- Takes the motor's drive in a hobby servo and passes it to a steel pinion that is pressed into it.
- Driving pinion: 9 teeth, module 0.3, 20 degrees, 3.5 mm over the tips and 2.16 at the roots, 8.7 mm away. Wanted reduction: about 5.4.
- Own pinion's spigot: 3.04 mm across, 1.15 mm long.
- A 6.6 mm output shaft stands 11 mm from this wheel's axis and passes right beside it.
- On the motor's side stands a moulded tower of the case, hollowed round this wheel to 7.6 mm from its axis.
- Height: 1.9 mm between a bearing below and another wheel above, with running gaps in it.
- 0.03 N m at stall, 4,000 rpm, greased.
- One per servo, 60,000 servos a year.

With 9 teeth driving, 49 teeth give 5.44:1 and fit the 8.7 mm centres. The tight spots are the tower and the output shaft. An unshifted wheel would be 15.3 mm across, foul the tower by 0.05 mm and pass the shaft with 0.05 mm. I shift the teeth in by half a module, which brings the tips to 15.0 mm, the gap at the shaft to 11 - 3.3 - 7.5 = 0.2 mm and the gap at the tower to 7.6 - 7.5 = 0.1 mm.

The tooth force is 0.03 / 0.00735 = 4 N. On a face of 1.1 mm that is about 12 MPa before the tooth's form factor, so brass has ample strength and cuts quickly. The thin face also leaves running gaps above and below.

The blank is turned from bar, its bore reamed to 3 mm for the press fit, and the teeth are hobbed. Both mouths of the bore have a 0.1 mm chamfer to start the spigot. The teeth are thinned by 0.035 mm, so that they run free in a moulded case.

The model, in CadQuery:

```python
"""First wheel."""

import math
import cadquery as cq

PRESSURE_ANGLE = 20
FIRST_WHEEL = (0.3, 49, -0.5)
ROOT_ROUND = 0.2  # of a module: the height of the round that the hob leaves at the root
THINNED = 0.035  # so that the fine stages run free on moulded centres


def tip_d(gear):
    module, teeth, shift = gear
    return module * (teeth + 2 + 2 * shift)


FIRST_FACE = 1.1
SMALL_HUB = 3
EDGE = 0.1


def teeth(gear):
    """The section of an involute gear, with a tooth on +x."""
    module, count, shift = gear
    alpha, pitch = math.radians(PRESSURE_ANGLE), module * count / 2
    base, root, tip = pitch * math.cos(alpha), pitch + module * (shift - 1.25), tip_d(gear) / 2
    thickness = module * (math.pi / 2 + 2 * shift * math.tan(alpha)) - THINNED

    def half_angle(radius):
        roll = math.acos(min(base / radius, 1))
        return thickness / (2 * pitch) + math.tan(alpha) - alpha - math.tan(roll) + roll

    def point(radius, turn):
        return radius * math.cos(turn), radius * math.sin(turn)

    foot = root + ROOT_ROUND * module
    flank = max(base, (foot + tip) / 2)
    step = 2 * math.pi / count
    section = cq.Workplane("XY").moveTo(*point(foot, -half_angle(foot)))
    for middle in (k * step for k in range(count)):
        section = (
            section
            .threePointArc(point(flank, middle - half_angle(flank)), point(tip, middle - half_angle(tip)))
            .threePointArc(point(tip, middle), point(tip, middle + half_angle(tip)))
            .threePointArc(point(flank, middle + half_angle(flank)), point(foot, middle + half_angle(foot)))
            .threePointArc(point(root, middle + step / 2), point(foot, middle + step - half_angle(foot)))
        )
    return section.close()


def bored(diameter, length):
    """A through bore from z = 0, chamfered at both mouths."""
    radius = diameter / 2
    return (
        cq.Workplane("XZ")
        .polyline([(0, 0), (radius + EDGE, 0), (radius, EDGE), (radius, length - EDGE), (radius + EDGE, length), (0, length)])
        .close()
        .revolve(360, (0, 0, 0), (0, 1, 0))
    )


gear = FIRST_WHEEL
face = FIRST_FACE
bore = SMALL_HUB

result = teeth(gear).extrude(face).cut(bored(bore, face))
```
